A nanopositioning cube needs its fixed body, light and 600 a year; the datum is the centre of its flat underside, z up. Three drives, 28.2 mm long and 18 mm wide, seat square to each other at (12.5, -7.5, 17.5), (2.5, 12.5, 27.5) and (-7.5, 2.5, 7.5), ending 8.6 mm toward -z, +x, +y; behind each point lie M2x8 fixings at 2.5 (±6.5 across) and 16.5 (±5.5), M4 spring screws carrying 25 N at 11.2, and stop-screw access at 6.7 (both ±6.5). It must clear a moving corner below x=2.5 and y=3.5, above z=17.5, and take M3x40 bolts from above at (16.2, -7.5) and (5.5, 16.2), a lid at z=37.5 with three M1.6 screws at ±18.1, a 3.5 mm cable at (20, 7.6, 11) whose saddle has M2x8 screws at (16, 7.6±3.6), and M1.6 screws for a board at (15.75, 15, 31) and earth lug at (8.5, 6.3, 3.7).

The three drive seats must be square to each other, so the body is one block of 6061-T6, milled from bar, with all three seats cut in one set-up. It is anodised with the drive seats, the earth lug's seat and the underside masked.

The floor and two walls behind the drives are 7.5 mm thick. M2 heads sink 2.5 mm into them, which leaves 5 mm of wall and 3 mm of screw for the drive. The other two walls carry no drive and are 1.5 mm.

The M3 bolts run down inside the thick walls, past the drive screws, and seat at z = 33, so 7 mm reaches into the user's plate. Four blind wells, 5.5 mm wide and 17 mm deep from below, lighten those walls and end under the lowest drive screw's head.

The open corner is cut 0.5 mm clear of the moving part. A shaft down to z = 11 leaves half of the cable's hole as its bed, and the saddle's screws come up from below.

The model, in build123d:

```python
"""Housing."""

from build123d import *

SMALL = 1.6
MEDIUM_CLEAR = 2.2
PRELOAD_THREAD = 4
SIZE = 40
HALF = SIZE / 2
HOUSING_H, EDGE = 37.5, 0.2
GAP = 0.5
BOLTS = [(16.2, -7.5), (5.5, 16.2)]
BOLT_D, BOLT_HEAD_D, BOLT_SEAT = 3.4, 6.2, 33  # for ISO 4762 M3 x 40, seat
LID_SCREW_AT = 18.1
LID_SCREWS = [(x * LID_SCREW_AT, y * LID_SCREW_AT) for x, y in [(-1, 1), (1, 1), (1, -1)]]
CAP = (22.5, 23.5, 22.5)
INNER, UNDER = CAP[0] - HALF, SIZE - CAP[2]
INNER_CORNER = Vector(INNER, INNER, UNDER)
WINDOW = (CAP[0] + GAP - HALF, CAP[1] + GAP - HALF, UNDER - GAP)
REACH, CENTRE_LINE = 10, 10
ROD_X, CHEEK_Y = -11.2, 6.5
FIX_AT = [(-16.5, 5.5), (-2.5, CHEEK_Y)]
RODS = [(ROD_X, y) for y in (-CHEEK_Y, CHEEK_Y)]
FIXINGS = [(x, s * y) for x, y in FIX_AT for s in (-1, 1)]
STOP_X = -6.7
STOPS = [(STOP_X, y) for y in (-CHEEK_Y, CHEEK_Y)]
PRELOAD_SEAT = (5.2, 1.5)
WALL, CAVITY_R = 1.5, 3.2
BACK, FLOOR = INNER + REACH, UNDER - REACH
SUMP_X, SUMP_Z, SUMP_R = 2.4, 3.7, 4.2
NOOK, NOOK_D = (10.8, -16.4), 4.2  # clears the edge of the X drive
WELLS, WELL_D, WELL_DEPTH = [(-15.5, 16.2), (-8.5, 16.2), (-1.5, 16.2), (16.2, -15)], 5.5, 17  # lighten the thick walls
EARTH = (8.5, 6.3)
SHAFT_X, SHAFT_L = (8, 19), 11.6
RECESS_Y, RECESS_Z = 17.2, 31
FIX_HEAD_D, FIX_SINK = 4.2, 2.5
CABLE_HOLE = 3.6
CABLE_MOUTH = 4.6
CABLE_Y = 7.6
CABLE_Z = 11
CLAMP_X = 16
CLAMP_PITCH = 7.2
CLAMP_SINK = 5.9
SMALL_TAP_DEPTH = 4
CLAMP_SCREWS = [(CLAMP_X, CABLE_Y + s * CLAMP_PITCH / 2) for s in (-1, 1)]
CAVITY = (WALL - HALF, BACK, WALL - HALF, BACK, CAVITY_R)
SUMP = (SUMP_X, BACK, WALL - HALF, BACK, SUMP_R)
SHAFT = (*SHAFT_X, CABLE_Y - SHAFT_L / 2, CABLE_Y + SHAFT_L / 2, CAVITY_R)
RECESS = (BACK, SHAFT_X[1], CABLE_Y, RECESS_Y, CAVITY_R)
BOARD_AT = ((BACK + SHAFT_X[1]) / 2, 15)
CENTRE = INNER_CORNER + Vector(-1, -1, 1) * CENTRE_LINE
DRIVES = [
    Plane((BACK, CENTRE.Y, UNDER), x_dir=(0, 0, -1), z_dir=(-1, 0, 0)),
    Plane((INNER, BACK, CENTRE.Z), x_dir=(1, 0, 0), z_dir=(0, -1, 0)),
    Plane((CENTRE.X, INNER, FLOOR), x_dir=(0, 1, 0), z_dir=(0, 0, 1)),
]
REAR_FACES = [drive.offset(-FLOOR).reverse() for drive in DRIVES]
LOW = (Align.MIN, Align.MIN)
STANDING = (Align.CENTER, Align.CENTER, Align.MIN)


def on(planes, points, z=0):
    """The places of the same points on each of several planes."""
    return [plane.location * Pos(x, y, z) for plane in planes for x, y in points]


def span(x0, x1, y0, y1, radius=0):
    """A rectangle given by its sides."""
    with BuildSketch(mode=Mode.PRIVATE) as area:
        with Locations((x0, y0)):
            Rectangle(x1 - x0, y1 - y0, align=LOW)
        if radius:
            fillet(area.vertices(), radius)
    return area.sketch


with BuildPart() as housing:
    Box(SIZE, SIZE, HOUSING_H, align=STANDING)
    with BuildSketch(Plane.XY.offset(WINDOW[2])):
        add(span(-HALF, WINDOW[0], -HALF, WINDOW[1]))
    extrude(amount=SIZE, mode=Mode.SUBTRACT)
    with Locations(on([Plane.XY], BOLTS, HOUSING_H)):
        CounterBoreHole(BOLT_D / 2, BOLT_HEAD_D / 2, HOUSING_H - BOLT_SEAT)
    chamfer(housing.edges().group_by(Axis.Z)[-1], EDGE)
    # Drive cavity, sump, wiring shaft and board recess
    for floor, room in [(FLOOR, CAVITY), (SUMP_Z, SUMP), (CABLE_Z, SHAFT), (RECESS_Z, RECESS)]:
        with BuildSketch(Plane.XY.offset(floor)):
            add(span(*room))
        extrude(amount=SIZE, mode=Mode.SUBTRACT)
    with Locations((*NOOK, HOUSING_H)):
        Hole(NOOK_D / 2, HOUSING_H - FLOOR)
    with Locations(WELLS):
        Hole(WELL_D / 2, WELL_DEPTH)
    # Screws of drives, springs, stops, clamp, earth lug and board, and the cable's bed
    with Locations(on(REAR_FACES, FIXINGS)):
        CounterBoreHole(MEDIUM_CLEAR / 2, FIX_HEAD_D / 2, FIX_SINK, FLOOR)
    with Locations(on(REAR_FACES, RODS)):
        CounterBoreHole(PRELOAD_THREAD / 2, PRELOAD_SEAT[0] / 2, PRELOAD_SEAT[1], FLOOR)
    with Locations(on(REAR_FACES, STOPS)):
        Hole(MEDIUM_CLEAR / 2, FLOOR)
    with Locations([Pos(x, y) * Rot(X=180) for x, y in CLAMP_SCREWS]):
        CounterBoreHole(MEDIUM_CLEAR / 2, FIX_HEAD_D / 2, CLAMP_SINK, CABLE_Z)
    with Locations(on([Plane.YZ], [(CABLE_Y, CABLE_Z)], HALF)):
        CounterSinkHole(CABLE_HOLE / 2, CABLE_MOUTH / 2, HALF - BACK, 90)
    with Locations((*EARTH, SUMP_Z), (*BOARD_AT, RECESS_Z), *on([Plane.XY], LID_SCREWS, HOUSING_H)):
        Hole(SMALL / 2, SMALL_TAP_DEPTH)

result = housing.part
```
